- Holds a 25 kg paper bag back while the fork under it withdraws.
- Datum: gripper's centre line and the top of the tines.
- Fork: eight 14 mm tines at 94 mm pitch, sliding just below the plate; its comb comes within 8 mm of the plate's rear face.
- Conveyor: 50 mm rollers lie between the tines when a bag is picked up, and the plate must clear them.
- Carried by two 40 mm square steel tubes at ±222 mm, which end 102 mm above the tines.
- Bags: 140 to 250 mm thick, about 600 wide.
- Load: 75 N of drag; 400 N if something jams.
- The paper must not tear.
- 120 a year.

The bag needs a broad, smooth wall that reaches almost down to the tines, yet rollers stand in its way. So the lower edge is scalloped: seven arches, 66 mm wide, lie between the tines and rise 40 mm above them. A 50 mm roller passes with 8 mm on each side.

Between the arches, 28 mm teeth come down to 3 mm above each tine. The gap is too low for a full bag to be drawn under them, and the tines slide free.

The plate is 682 mm wide and 232 high. It backs the thin bags fully and the thickest almost to the top.

It is flat 3 mm DC01, laser-cut and welded to the fronts of the two tubes, with no screw heads toward the bag. Straight from the laser, its edges would be square and the teeth's corners sharp, which can tear the paper as the bag presses on them and drops. So the teeth's lower corners are cut to a radius of 3 mm, and all edges toward the bag are ground to 1 mm before welding. The arches' sides run straight for 4 mm, to make room for those corners. In a jam, 400 N at the lower edge acts 99 mm below the tubes. Counting only 200 mm of width at each tube, that is 66 MPa.

CAD program (build123d, mm):

```python
"""Stripper plate, lying on its rear face: x runs across from the gripper's centre line, y is the height, and the top of the tines is at y = -434."""

from build123d import *

FORK_W = 682
TINES = 8
TINE_PITCH = 94
TINE_Y = [TINE_PITCH * (k - (TINES - 1) / 2) for k in range(TINES)]
ARCH_Y, ARCH_R, ARCH_Z = [y + TINE_PITCH / 2 for y in TINE_Y[:-1]], 33, -427  # the arches clear the conveyor's rollers; their sides run straight for 4 mm, to make room for the teeth's corners
STRIPPER_T = 3
STRIPPER_Z = (-431, -199)
TOOTH_R, EDGE_R = 3, 1  # the teeth's lower corners, and all edges toward the bag: the paper must not tear


def arched_outline(low, high):
    with BuildSketch() as outline:
        with Locations((0, low)):
            Rectangle(FORK_W, high - low, align=(Align.CENTER, Align.MIN))
        with Locations(*[(y, ARCH_Z - ARCH_R) for y in ARCH_Y]):
            SlotCenterToCenter(2 * ARCH_R, 2 * ARCH_R, rotation=90, mode=Mode.SUBTRACT)
        fillet(outline.vertices().group_by(Axis.Y)[0], TOOTH_R)
    return outline.sketch


with BuildPart() as plate:
    extrude(arched_outline(*STRIPPER_Z), amount=STRIPPER_T)
    fillet(plate.edges().group_by(Axis.Z)[-1], EDGE_R)

result = plate.part
```
